Two flat metal plates behind a strapped-in child, one at the pelvis and one at the chest, need padding where the back rests. One pad should serve both places. The chest plate is 96 × 66 mm with 20 mm corner radii; the pelvis plate is 374 × 86 mm. Side supports can close in to about 135 mm apart. Each pad takes up to 175 N from a child who leans or slumps, for an hour at a time, and is wiped with disinfectant between users. That makes 600 pads a year.

The smaller plate sets the outline: 96 × 66 mm with 20 mm corners covers it exactly, fits on the larger one, and stays well inside the side supports.

Cut foam would soak up disinfectant at its open cells. Integral-skin foam, poured into a shut mould, comes out with a closed skin, and since both places share one pad, 600 a year go through a single mould.

The pad is 20 mm thick. Its front edge is rounded by 10 mm, so a child who slumps to one side doesn't lie on a ridge. The sides have 3 degrees of draft to leave the mould. The back is flat, and is glued over its whole face, with no screw under the child's spine.

The model, in CadQuery:

```python
"""Back pad."""

import cadquery as cq

BACK_PAD = (96, 66)
PAD_T = 20

plan = cq.Sketch().rect(*BACK_PAD).vertices().fillet(20)
edge_r = 10

foam = (
    cq.Workplane("XY")
    .placeSketch(plan)
    .extrude(PAD_T, taper=3)
    .faces(">Z")
    .edges()
    .fillet(edge_r)
)

result = foam
```
